An 8 mm aluminium plate carries all the optics of a laboratory instrument. Three of these posts hold it above a 1.5 mm sheet-steel floor, so that a twisted floor doesn't bend the plate.

The gap between the plate's underside and the floor's top is 40.5 mm, and all three posts must agree closely in height. From above, an M6 screw comes through a 7 mm hole in the plate and reaches 8 mm into the post. From below, another comes through a 6.6 mm hole in the floor and reaches 9 mm in. Allow for the whole 21 kg instrument bearing on one post during handling. The place is dry and indoors. 900 a year.

Height is what matters, so the post is turned from 6061-T6 bar with both ends faced square, 40.5 mm long. I leave it bare, since a coating would only add to the length's tolerance.

A diameter of 16 mm gives a broad seat around the 7 mm hole in the plate. Strength is no issue: 21 kg is 206 N, and over the 173 mm² left around the thread that makes 1.2 MPa.

Each end has an M6 thread 13 mm deep, so the 9 mm screw can't bottom before it clamps. Even with their drill points the two holes leave 7.5 mm of solid metal between them. Both ends are alike, so the post can't go in upside down. A 0.5 mm chamfer keeps burrs off the seats.

The model, in CadQuery:

```python
"""Bench post."""

import cadquery as cq

PITCH = 1

FOOT_H = 20
BASE_T = 1.5
FLOOR_Z = FOOT_H + BASE_T
BENCH_Z = 70
BENCH_T = 8
POST_D, POST_H = 16, BENCH_Z - BENCH_T - FLOOR_Z


def tapped_hole(d, depth, pitch):
    """A blind tapped hole, its mouth at the origin, going down along -z."""
    r, floor = (d - pitch) / 2, -depth - 2 * pitch
    return (
        cq.Workplane("XZ")
        .polyline([
            (0, 0),
            (d / 2, 0),
            (d / 2, -depth),
            (r, -depth),
            (r, floor),
            (0, floor - 0.6 * r),  # down to the drill's point
        ])
        .close()
        .revolve(360, (0, 0, 0), (0, 1, 0))
    )


POST_HOLE = tapped_hole(6, 13, PITCH)

post = (
    cq.Workplane("XY")
    .circle(POST_D / 2)
    .extrude(POST_H)
    .edges("%CIRCLE")
    .chamfer(0.5)
    .cut(POST_HOLE.translate((0, 0, POST_H)))
    .cut(POST_HOLE.rotate((0, 0, 0), (1, 0, 0), 180))
)

result = post
```
